Rollers carry the upper run of a crawler's track where it bends down towards the wheels, in sand and salt water, each under up to 100 N and at about 210 rpm. Each turns on a 10 mm stainless shoulder screw that stands out of a side plate; from the plate's face the shoulder is 25 mm long, followed by a head 16 mm across and 7 mm high, and the belt's inner face passes 25 mm above the screw's axis. The belt has windows from 8 to 32 mm and guide lugs from 42.5 mm, and 160 rollers are used a year.

A ball bearing this small would need seals against sand, so the roller is its own bearing. Acetal runs on a stainless screw with water as its lubricant. The load is light: 100 / (10 × 24.4) = 0.4 MPa.

I turn it from bar, 50 mm across to meet the belt and 39.7 mm long. It spans the windows and bears on solid rubber on both sides, yet ends at least 2.2 mm before the lugs.

The bore is 10.2 mm and 24.4 mm long, which leaves 0.6 mm of end play on the shoulder. A 17 mm counterbore takes the screw's head, so that the roller reaches past it to the rubber beyond the windows. At the plate, a 24 mm boss stands 1 mm proud, so only a small ring rubs.

The model, in FreeCAD:

```python
"""Return roller."""

import FreeCAD as App
import Part
from FreeCAD import Vector

GEAR_V = 130
ROLLER_R = 25
PLATE_V = 82
PLATE_T = 8
FACE_V = PLATE_V + PLATE_T
ROLLER_GRIP = 25


def broken(corners):
    """A polygon's points; a third number chamfers that corner."""
    points = []
    for k, corner in enumerate(corners):
        here = Vector(corner[0], 0, corner[1])
        near = [Vector(c[0], 0, c[1]) for c in (corners[k - 1], corners[(k + 1) % len(corners)])]
        points += [here + (p - here).normalize() * corner[2] for p in near] if len(corner) > 2 else [here]
    return points


def half_section(corners):
    points = broken(corners)
    return Part.Face(Part.makePolygon(points + [points[0]]))


def turn(*corners):
    """Revolves (radius, z, chamfer) corners about z."""
    return half_section(corners).revolve(Vector(0, 0, 0), Vector(0, 0, 1), 360)


def make_return_roller():
    """Spans the belt's windows, with solid rubber on both sides of them."""
    end, floor = GEAR_V - FACE_V - 0.3, ROLLER_GRIP - 0.6
    return turn((5.1, 0, 0.5), (12, 0), (12, 1), (ROLLER_R, 1, 1), (ROLLER_R, end, 1), (8.5, end, 0.5), (8.5, floor), (5.1, floor, 0.5))


result = make_return_roller()
Part.show(result)
```
